Stretch film, 500 mm wide, runs over a set of free-turning rollers on its way to a pallet. All of them are to be the same part.

- Each turns on two 608 ball bearings (8 x 22 x 7 mm). Five run between fixed pins with 8 mm journals, whose 12 mm shoulders face each other 558 mm apart. The other three have a 12 mm axle right through them, with its shoulders between the bearings, 543 mm apart. Allow a few tenths of end play.
- The film passes at up to 95 m/min.
- In the worst position, where film is stretched, two strands of 368 N pull the same way: 736 N, spread over the film's width.
- That roller swings past a driven roller, with its axis 54.5 mm from an axis whose roller has a 38 mm radius.
- The surface must be smooth and must not mark or cut the film. The roller should start easily.

A machine has eight, so 1,600 are made a year.

The stretch position decides for all eight. With 736 N spread over 500 mm between the bearings, the middle sees about 55 N m. A tube of 28 mm outside and 20 mm bore has a section modulus of 1,594 mm³, so the stress is 35 MPa. It sags by about 1 mm. Its 14 mm radius leaves 54.5 - 38 - 14 = 2.5 mm to the driven roller as it swings past.

Aluminium tube is light, so the film starts it without a jerk. Being drawn, it needs no work on its long outside. Only the ends are faced and bored, which suits 1,600 a year.

Each end has a seat of 21.99 mm, so the bearing is pressed in. The seat is 7.2 mm deep for a 7 mm bearing. With the roller 558 mm long, that gives 0.2 mm of play at each end between pins, and 0.6 mm in all on a through axle. Small chamfers break the edges, and anodising keeps the surface from smearing on the film.

The part in build123d (millimetres):

```python
"""Idler roller."""

from functools import cache
from build123d import *

IDLER_D = 28
IDLER_BORE = 20
IDLER_L = 558
IDLER_PLAY = 0.2


def both_sides(points):
    """Half an outline and its image across the first axis."""
    return [*points, *[(p[0], -p[1], *p[2:]) for p in reversed(points)]]


def outline(corners, plane=Plane.XY, soften=fillet):
    """A polygon; a third number rounds that corner."""
    if sum(a[0] * b[1] - a[1] * b[0] for a, b in zip(corners, [*corners[1:], corners[0]])) < 0:
        corners = corners[::-1]
    with BuildSketch(plane) as sketch:
        Polygon(*[c[:2] for c in corners], align=None)
        for u, v, size in (c for c in corners if len(c) == 3):
            soften(sketch.vertices().sort_by_distance((u, v, 0))[0], size)
    return sketch.sketch


def turned(profile, soften=chamfer):
    """Half section about z from diameters and heights; a third number chamfers that corner."""
    return outline([(p[0] / 2, *p[1:]) for p in profile], Plane.XZ, soften)


@cache
def make_idler_roller():
    end, seat = IDLER_L / 2, 7 + IDLER_PLAY
    with BuildPart() as part:
        revolve(turned(both_sides([(IDLER_D, end, 0.5), (21.99, end, 0.3), (21.99, end - seat), (IDLER_BORE, end - seat)])), Axis.Z)
    return part.part


result = make_idler_roller()
```
